- Gives a prosthetic palm its grip, and covers the gap to a moving thumb.
- x runs from the wrist ring's front face to the fingers, y to the little finger, z out of the back.
- Two hard covers, 1.45 mm thick, lie 1.25 mm under the hand's outline, which is 83 mm wide at x = 60.
- From x = 12.5 on, the back cover is bare and flush with the outline above a line through z = 11 at x = 12.5, 10 at x = 54 and 1.5 at x = 64. A flush metal rim starts at x = 67.5 on the thumb's side and x = 62 on the little finger's. The grip stops at both.
- The two covers have 2.8 mm holes: on each side at x = 22, 33, 44 and 55, with z = 6.5, 6.5, 6.3 and 4; across the palm at (63.5, −29), (63.5, −10), (62.5, 3), (61.3, 14) and (59.3, 30).
- The thumb swings 90° about a line along x through y = −19, z = −16. It flexes 50° about a pivot 22 mm from that line, at x = 16.
- Its barrel, 20.4 × 23.8 mm, starts 16 mm beyond the pivot.
- Gripped objects press with 18 N. Hands are damp at times.
- It must come off for repairs. 1,000 a year.

Grip, stretch and damp hands point to silicone. Palm, folds and thumb boot are press-moulded as one skin, so there is no seam where the thumb moves. Two mandrels form the hollows, and the skin is peeled off them.

The palm is 1.2 mm thick. Eleven round ribs stand about 0.85 mm out of it for grip. Between palm and thumb, three folds open and close with the swing. Their wall is 1.4 mm at the crests and thins to about 0.6 mm on the steepest flanks, where a tear would start. They are moulded 5° from the swing's outer end and hold about 12 mm of spare length, enough for the next 30°. At the far end, with the thumb open, the skin behind it must reach about 30 mm further than as moulded, so there the silicone stretches by some 40%.

Repairs rule out glue. Thirteen mushroom studs button into the covers: a 2.6 mm stem in each 2.8 mm hole, and a 4.6 mm head that squeezes through and holds behind the wall. On the thumb, the last 10 mm of the boot is moulded 1.5 mm smaller than the barrel all round, and grips it by its own stretch. At the far end of the swing the skin pulls along the thumb with about 5 N. A cuff only 0.3 mm smaller would be too weak: stretched under 3%, in silicone of 1 N/mm² and at a friction of 0.5, it would hold about 1.5 N. This one is about 3.2 mm thick; stretched 16% at its inner face and 12% on average, it holds about 12 N.

The part in CadQuery (millimetres):

```python
"""Glove. Palm, bellows and thumb boot are one skin."""

import math
import cadquery as cq

SWING_POSE, THUMB_POSE = 20, 31  # thumb plane below the palm's plane; thumb open from the arm's axis
COLLAR_D = 53
PALM = [(0, -23.5, 23.5, -23.5, 23.5, 2, 0), (3, -25, 25, -23, 23, 2.1, 0), (8, -30, 30, -22.5, 23, 2.4, 0), (14, -34.5, 34.5, -22, 24, (2.9, 2.8), 0),
        (24, -38, 38, -21, 24.5, (3.3, 3.2), 0), (42, -39.5, 40.5, -18, 24.5, (3.3, 3.3), 0), (60, -40.5, 42.9, -15.5, 24, (3.3, 3.3), 0),
        (76, -40.5, 42.9, -14, 23, (3.4, 3.3), 0), (88, -40.5, 42.9, -13, 22, (3.6, 3.3), 0), (100, -40, 42.4, -12, 20.5, (3.7, 3.3), 0)]
SHELL_WALL = 1.5
GLOVE_WALL = 1.2
SLEEVE_WALL = 1.25
SHELL_SIDE = [(13, 30), (12.5, 11, 9), (54, 10, 12), (64, 1.5, 9), (81, 1.5, 9), (88, 9, 4), (105, 9), (105, 30)]  # x, z, corner radius
GLOVE_EDGE = [(67.5, -46), (67.5, -30), (67.5, -10), (66, 8), (63.5, 25), (62, 48)]
RIB_FIRST, RIB_PITCH, RIB_SLANT, RIB_R = 21, 3.8, 0.08, 0.95
RIB_ENDS = [21, 19.5, 17.5, 15.5, 13, 10, 6, 0.5, -7, -36, -36]
FOLD_X, FOLD_MEAN = 20, 18.5
FOLDS = [((-7, -13), (-30, -1), 16.5), ((-8, -19.5), (-35.5, -5), 17.3), ((-10, -24), (-38.5, -8), 21), ((-13.5, -27), (-40, -9.5), 17), ((-17, -30), (-42, -11), 20.5),
         ((-21, -32.5), (-43, -12.5), 16.8), ((-25.5, -35.5), (-45, -14.5), 19.8), ((-32, -35.5), (-47, -19), 15.5)]
SIDE_STUDS, FRONT_STUDS = [(22, 6.5), (33, 6.5), (44, 6.3), (55, 4)], [(63.5, -29), (63.5, -10), (62.5, 3), (61.3, 14), (59.3, 30)]
STUD_D, STUD_HEAD, CUFF_X, CUFF_GRIP = 2.6, (4.6, 1.2), 24, 1.5
SWING_AT, SWING_REACH = (16, -19, -16), 22
BARREL = [(16, -10.2, 10.2, -12, 11.8, 3), (34, -10.2, 10.2, -12, 11.8, 3), (48, -9.9, 9.9, -11.8, 11.8, 3), (61.5, -9.8, 9.8, -11.6, 12.2, 3)]
SLEEVE = [(-11, -11.5, 11.5, -9.5, 14, 2.3), (0, -12.6, 12.6, -14, 14.2, 2.4), (12, -12.4, 12.4, -16.2, 14, 2.6), (22, -11.9, 11.9, -14.6, 13.5, 2.8), (34, -11.5, 11.5, -13.3, 13.1, 3)]


def polar(r, degrees):
    return r * math.cos(math.radians(degrees)), r * math.sin(math.radians(degrees))


def ramp(x, a, b):
    t = min(max((x - a) / (b - a), 0), 1)
    return t * t * (3 - 2 * t)


def rod(d, start, way, length):
    return cq.Solid.makeCylinder(d / 2, length, cq.Vector(start), cq.Vector(way))


def taper(d0, d1, start, way, length):
    return cq.Solid.makeCone(d0 / 2, d1 / 2, length, cq.Vector(start), cq.Vector(way))


def brick(x0, x1, y0, y1, z0, z1):
    return cq.Workplane("XY", origin=(x0, y0, z0)).box(x1 - x0, y1 - y0, z1 - z0, centered=False)


def section(x, y0, y1, z0, z1, n, mid, slope, relief):
    """The outline across X at x; n is 2 for an ellipse and more for a fuller one. Both halves lean in from mid by slope."""
    y, half, edges, count = (y0 + y1) / 2, (y1 - y0) / 2, [], 26 if relief else 10
    for high, power in zip((z1 - mid, z0 - mid), n):
        lean = min(slope * abs(high), 0.6 * half)
        turns = [k * math.pi / 400 for k in range(401)]
        rise = [abs(math.sin(t)) ** (2 / power) if 0 < k < 400 else 0 for k, t in enumerate(turns)]
        ys = [y + (half - lean * r) * math.copysign(abs(math.cos(t)) ** (2 / power), math.cos(t)) for t, r in zip(turns, rise)]
        fine = [cq.Vector(x, v, mid + high * r + (relief(x, v, high > 0) * r * r if relief else 0)) for v, r in zip(ys, rise)]
        run = [0]
        for a, b in zip(fine, fine[1:]):
            run.append(run[-1] + (b - a).Length)
        points = [fine[0]]
        for k in range(1, count):
            s = run[-1] * k / count
            i = sum(r <= s for r in run) - 1
            points.append(fine[i] + (fine[i + 1] - fine[i]) * ((s - run[i]) / (run[i + 1] - run[i])))
        points.append(fine[-1])
        ways = [cq.Vector(0, -lean, way * high).normalized() * (run[-1] / count) for way in (1, -1)]
        edges.append(cq.Edge.makeSpline(points, tangents=ways, parameters=list(range(count + 1)), scale=False))
    return cq.Wire.assembleEdges(edges)


def domed(row, depth, then):
    """Rows that close an end over depth, following the drift toward the next row."""
    out = []
    for f in (0.12, 0.25, 0.4, 0.55, 0.7, 0.82, 0.92, 0.98, 1):
        x = row[0] + depth * (1 - math.sqrt(1 - f * f))
        y0, y1, z0, z1 = (a + (b - a) * (x - row[0]) / (then[0] - row[0]) for a, b in zip(row[1:5], then[1:5]))
        y, z = (y0 + y1) / 2, (z0 + z1) / 2
        out.append((x, y + (y0 - y) * f, y + (y1 - y) * f, z + (z0 - z) * f, z + (z1 - z) * f, *row[5:7], z))
    return out


def even(rows, count):
    """Rows at even steps, on curves that pass through the given ones and never overshoot them."""
    steps = [math.hypot(b[0] - a[0], max(abs(v - u) for u, v in zip(a[1:5], b[1:5]))) for a, b in zip(rows, rows[1:])]
    rates = [[(v - u) / h for u, v in zip(a, b)] for a, b, h in zip(rows, rows[1:], steps)]
    slopes = [rates[0], *([2 * p * q / (p + q) if p * q > 0 else 0 for p, q in zip(a, b)] for a, b in zip(rates, rates[1:])), rates[-1]]
    out = []
    for i in range(count):
        s, k = i * sum(steps) / (count - 1), 0
        while k < len(steps) - 1 and s > steps[k]:
            s, k = s - steps[k], k + 1
        t, h = s / steps[k], steps[k]
        out.append([(1 + 2 * t) * (1 - t) ** 2 * a + t * (1 - t) ** 2 * h * p + t * t * (3 - 2 * t) * b + t * t * (t - 1) * h * q for a, b, p, q in zip(rows[k], rows[k + 1], slopes[k], slopes[k + 1])])
    return out


def body(rows, wall=0.0, start=0, end=0, past=1.0, draft=0.0, relief=None, count=16):
    """A smooth solid along X through rows (x, y0, y1, z0, z1, n, mid). start, end: depth of a dome that closes that end.
    With wall: what lies that far inside the skin; it runs past an open end."""
    rows = [(*r[:5], *(r[5] if isinstance(r[5], tuple) else (r[5], r[5])), r[6] if len(r) > 6 else (r[3] + r[4]) / 2) for r in rows]
    near = lambda k: (rows[max(k - 1, 0)], rows[min(k + 1, len(rows) - 1)])
    slope = lambda k, i: (near(k)[1][i] - near(k)[0][i]) / (near(k)[1][0] - near(k)[0][0])
    rows = [(r[0], *(r[i] + wall * math.hypot(1, slope(k, i)) * (1 if i % 2 else -1) for i in range(1, 5)), *r[5:]) for k, r in enumerate(rows)]
    for way, depth in ((1, start), (-1, end)):
        first, *rest = rows[::way]
        first = (first[0] + way * (wall if depth else -past * wall), *first[1:])
        rows = ((domed(first, way * (depth - wall), rest[0]) if depth else [first]) + rest)[::way]
    return cq.Solid.makeLoft([section(*r[:5], r[5:7], r[7], math.tan(math.radians(draft)), relief) for r in even(rows, count)])


def hit(shape, start, way):
    """Where a ray first meets a surface, and the normal there."""
    start, way = cq.Vector(start), cq.Vector(way)
    inside = cq.Edge.makeLine(start, start + way * 60).intersect(shape)
    point = min((v.Center() for v in inside.Vertices()), key=lambda p: (p - start).Length)
    face = shape.facesIntersectedByLine(start.toTuple(), way.toTuple())[0]
    return point, face.normalAt(point)


def palm_relief(x, y, back):
    """The back falls toward the little finger, dips between the knuckles and rolls over at its edge; the palm is hollow."""
    if not back:
        return 3 * ramp(x, 28, 62) * math.exp(-((y + 10) / 22) ** 2)
    valleys = 2.4 * ramp(x, 62, 92) * (1 - math.cos(2 * math.pi * (y + 9) / 20.6)) / 2 * (1 - ramp(abs(y - 1.5), 28, 36))
    return -0.04 * y * ramp(x, 20, 70) - valleys - 4.4 * ramp(x + 0.0045 * (y + 12) ** 2, 85, 102)


def palm(depth=0.0):
    return body(PALM, depth, past=0.4, draft=1.5, relief=palm_relief, count=26)


def shell_room():
    """The inside of the back shell behind the knuckles: the wall thickens toward the skirt that lies under the glove."""
    rows = [(x, y0 + GLOVE_WALL, y1 - GLOVE_WALL, z0, z1 - (GLOVE_WALL if x < 20 else 0.2), *rest) for x, y0, y1, z0, z1, *rest in PALM]
    return body(rows, SHELL_WALL, past=0.4, draft=1.5, relief=palm_relief, count=26)


def shell_zone(gap=0.0):
    """The bare part of the back cover, seen from the side; the glove stops at its edge."""
    corners = [(p[0] - gap * (p[0] < 70) + gap * (p[0] > 80), p[1] - gap, *p[2:]) for p in SHELL_SIDE]
    zone = cq.Workplane("XZ", origin=(0, 60, 0)).polyline([c[:2] for c in corners]).close().extrude(120)
    for x, z, *radius in corners:
        if radius:
            zone = zone.edges(cq.selectors.NearestToPointSelector((x, 0, z))).fillet(radius[0])
    return zone


def ring(plane, a, b):
    """An oval as one smooth curve, which starts on the plane's x axis."""
    points = [plane.toWorldCoords((polar(a, t)[0], polar(b, t)[1])) for t in range(0, 360, 30)]
    return cq.Wire.assembleEdges([cq.Edge.makeSpline(points, periodic=True, parameters=list(range(13)))])


def fold_ring(at, depth):
    """The bellows' outline, so far along its rows."""
    i = min(int(at), len(FOLDS) - 2)
    a, b = (cq.Vector(FOLD_X, *FOLDS[i][end]) * (i + 1 - at) + cq.Vector(FOLD_X, *FOLDS[i + 1][end]) * (at - i) for end in (0, 1))
    size = FOLDS[i][2] + (FOLDS[i + 1][2] - FOLDS[i][2]) * (at - i)
    plane = cq.Plane(origin=(a + b) * 0.5, xDir=b - a, normal=cq.Vector(1, 0, 0).cross(b - a))
    return ring(plane, (b - a).Length / 2 + size - FOLD_MEAN - depth, size - depth)


def bellows(depth=0.0):
    """A root and three folds that fan out from the heel of the palm toward the thumb; the hollow ends a wall short of the last."""
    folds = cq.Workplane("XY")
    for first, count in ((0, 3), *((k, 5) for k in range(1, len(FOLDS) - 1, 2))):
        folds = folds.union(cq.Solid.makeLoft([fold_ring(first + half / 2, depth) for half in range(count)]))
    if depth:
        last = cq.Face.makeFromWires(fold_ring(len(FOLDS) - 1, -3))
        normal = last.normalAt()
        folds = folds.cut(cq.Solid.extrudeLinear(last.moved(cq.Location(normal * -depth)), normal * (2 * depth)))
    return folds


def sleeve(depth=0.0):
    return body(SLEEVE, depth, start=9, count=22)


def glove_ribs():
    """Round grip ribs, from the little finger's side across the palm."""
    ribs, hand = [], palm()
    skin, back = sorted((f for f in hand.Faces() if f.geomType() == "BSPLINE"), key=lambda f: f.Center().z)
    for k, end in enumerate(RIB_ENDS):
        x_at = lambda y: RIB_FIRST + k * RIB_PITCH + RIB_SLANT * (20 - y)
        path = [hit(hand, (x_at(40), 60, z), (0, -1, 0)) for z in ((7, 3, -1) if k < 9 else (-1.5, -3.5))]
        path += [hit(hand, cq.Vector(x_at(35), 27, -2) + cq.Vector(0, *polar(40, -a)), (0, *polar(-1, -a))) for a in (20, 40, 60, 80)]
        steps = max(round((26 - end) / 6), 1)
        path += [hit(hand, (x_at(y), y, -40), (0, 0, 1)) for y in (26 + (end - 26) * (i + 1) / steps for i in range(steps))]
        spine = cq.Edge.makeSpline([point for point, normal in path])
        length = spine.Length()
        count, rings = round(length / 3), []
        for s, sunk in [(0, 1.15), (0.7, 0.45), (1.6, 0.15), *((length * i / count, 0.1) for i in range(1, count)), (length - 1.6, 0.15), (length - 0.7, 0.45), (length, 1.15)]:
            point, way = spine.positionAt(s / length), spine.tangentAt(s / length)
            out = skin.normalAt(point) if point.z < 0 else back.normalAt(point)
            rings.append(ring(cq.Plane(origin=point - out * sunk, xDir=way * out.dot(way) - out, normal=way), RIB_R, RIB_R))
        ribs.append(cq.Solid.makeLoft(rings))
    return cq.Workplane("XY").newObject(ribs)


SWING_PLACE = cq.Location(SWING_AT, (1, 0, 0), 90 + SWING_POSE)
THUMB_PLACE = SWING_PLACE * cq.Location((0, 0, SWING_REACH), (0, 1, 0), -THUMB_POSE)


def stud_rays(side):
    """Where each of the glove's studs comes from, and its way into the back shell's skirt (side 1 or -1) or the palm shell (0)."""
    return [((x, 60 * side, z), (0, -side, 0)) for x, z in SIDE_STUDS] if side else [((x, y, -40), (0, 0, 1)) for x, y in FRONT_STUDS]


def glove_outside():
    edge = [(x - 0.05, y) for x, y in GLOVE_EDGE]
    covered = (
        cq.Workplane("XY", origin=(0, 0, -40))
        .spline(edge)
        .lineTo(-5, edge[-1][1])
        .lineTo(-5, edge[0][1])
        .close()
        .extrude(80)
        .union(brick(-5, 50, -60, 0, -50, 0))
    )
    return (
        cq.Workplane(obj=palm())
        .union(glove_ribs())
        .union(bellows())
        .intersect(covered)
        .cut(shell_zone(0.05))
        .cut(rod(COLLAR_D + 4, (-5, 0, 0), (1, 0, 0), 5.3))
        .union(sleeve().moved(THUMB_PLACE))
    )


def glove_studs():
    """Mushrooms that button into both shells, and hold the glove's open edges."""
    studs, (head, height) = [], STUD_HEAD
    hand, back_room, palm_room = palm(), shell_room(), palm(GLOVE_WALL + SHELL_WALL)
    for side in (1, -1, 0):
        for start, way in stud_rays(side):
            skin, (wall, normal) = hit(hand, start, way)[0], hit(back_room if side else palm_room, start, way)
            root = skin + cq.Vector(way) * 0.7
            stem = rod(STUD_D, root, way, (wall - root).Length + 0.6)
            studs.append(stem.fuse(taper(head, STUD_D + 0.4, wall - normal * 0.1, normal * -1, height + 0.1)))
    return cq.Workplane("XY").newObject(studs)


def thumb_hollow():
    """The cuff is smaller than the thumb's barrel, and grips it."""
    cuff = cq.Workplane(obj=body(BARREL, CUFF_GRIP)).intersect(brick(CUFF_X, SLEEVE[-1][0] + 8, -20, 20, -20, 20))
    hollow = cq.Workplane(obj=sleeve(SLEEVE_WALL)).cut(brick(CUFF_X, 50, -20, 20, -20, 20)).union(cuff)
    return cq.Workplane(obj=hollow.val().moved(THUMB_PLACE))


def palm_hollow():
    return cq.Workplane(obj=palm(GLOVE_WALL)).union(bellows(GLOVE_WALL + 0.2)).cut(glove_studs())


result = glove_outside().cut(palm_hollow()).cut(thumb_hollow())
```
